A stretcher's backrest frame has a 25 mm square cross tube at two places, and under each a pair of ears holds an 8 mm pin, 20 mm below the tube's flat underside and parallel to it. One pair, with its pin along the tube, takes the gas spring that props the backrest; the other, with its pin across the tube, takes a light release handle. All four ears should be the same. The spring pulls or pushes with up to 1,690 N, shared by its two ears and acting almost parallel to the underside, across the tube. The ears are wiped with the frame. At four a stretcher, 8,000 a year are wanted.

The force acts 20 mm below the tube, so each ear works as a short cantilever: 845 N × 20 mm = 17 N·m at its root. A plate 20 mm wide and 6 mm thick has a modulus of 400 mm³ and sees 42 MPa. That is easy for mild steel, and the release handle's pair is simply stronger than it needs to be.

On the spring's pair the 20 mm width leaves 2.5 mm of the tube on each side for the weld. The pin's hole is 8.2 mm, with 5.9 mm of steel beside and below it. The lower corners are rounded to 9.5 mm, since hands reach under here.

The ear is symmetrical, so it can't be fitted the wrong way round. It is laser cut and deburred, then welded to its tube and powder coated with the frame, with the pin hole masked.

The part in FreeCAD (millimetres):

```python
"""Small lug. The pin's axis is z, through the origin; the tube's underside is at y = 20."""

import FreeCAD as App
import Part
from FreeCAD import Vector

PLATE = 6
PLAY = 0.2
LUG_DROP = 20


lug = Part.makeBox(20, 10 + LUG_DROP, PLATE, Vector(-10, -10, -PLATE / 2))

# the two upright edges at the pin's end
corners = [
    e for e in lug.Edges
    if e.BoundBox.YMax < -9.9 and e.BoundBox.ZLength > PLATE / 2
]
lug = lug.makeFillet(9.5, corners)

pin_hole = Part.makeCylinder((8 + PLAY) / 2, PLATE + 2, Vector(0, 0, -PLATE / 2 - 1))
result = lug.cut(pin_hole)

Part.show(result)
```
